- Purpose: the pivot on which a folding propeller blade turns. It takes the blade's pull, so that the M5 bolt through it doesn't.
- Datum: the hub's lower face under the blade.
- Hub: a recess 7.0 mm across, 1 mm deep.
- Blade: a bronze bush, 7.05 mm bore and 10 mm long, from 0.5 to 10.5 mm above the datum.
- Washers: one of PTFE below the blade and one above it, each 0.5 mm thick with a 7.25 mm hole.
- Cover plate: a 7.0 mm hole from 11 to 14 mm. The bolt's head must clamp this plate.
- Load: 2 kN sideways from the blade at 5,600 rpm; slow swinging when the propeller starts, stops or is folded.
- Rain, pesticide and fertiliser; no lubrication.
- 3,600 a year.

Two kilonewtons cross from the bush to a support at each end, about 12.8 mm apart. With the pull spread over the bush's 10 mm, the sleeve bends with 3.9 N m. An outside diameter of 6.94 mm and a 5.1 mm bore give 23 mm³ of section modulus, so 167 MPa. That is below the yield of 303 stainless, which also turns easily. But the sulphur that makes it turn easily also lets it pit where fertiliser with chlorides stays in the joint. The material must change from 303 to 316 before the sleeve is made: 316 yields at about 205 MPa, so the size can stay, and it stands the spray much better.

The outside leaves 0.11 mm of play in the bush for free swinging and 0.06 mm in the recess and the plate. From the recess floor to the plate's top face is 15 mm. I make the sleeve 14.5 mm long, so the bolt's head presses on the plate and can set the blade's friction.

The top end has a 0.3 mm chamfer to find the plate's hole. The bottom end stays square, because the recess is only 1 mm deep and needs full contact.

The part in CadQuery (millimetres):

```python
"""Pivot sleeve. Its lower end is at z = 0, on the recess floor, 1 mm below the brief's datum."""

import cadquery as cq

ROOT_T = 10
WASHER_T = 0.5
HOLDER_T, HOLDER_CAP_T = 6, 3
PIVOT_D, PIVOT_BORE, PIVOT_SINK = 7, 5.1, 1  # a sleeve carries the blade's 2 kN of pull, the bolt only sets the friction
HOLDER_H = HOLDER_T + ROOT_T + 2 * WASHER_T

PIVOT_L, PIVOT_FIT = PIVOT_SINK + HOLDER_H - HOLDER_T + HOLDER_CAP_T - 0.5, PIVOT_D - 0.06


def make_pivot_sleeve():
    return (
        cq.Workplane("XY")
        .circle(PIVOT_FIT / 2)
        .circle(PIVOT_BORE / 2)
        .extrude(PIVOT_L)
        .faces(">Z")
        .edges(cq.selectors.RadiusNthSelector(-1))
        .chamfer(0.3)
    )


result = make_pivot_sleeve()
```
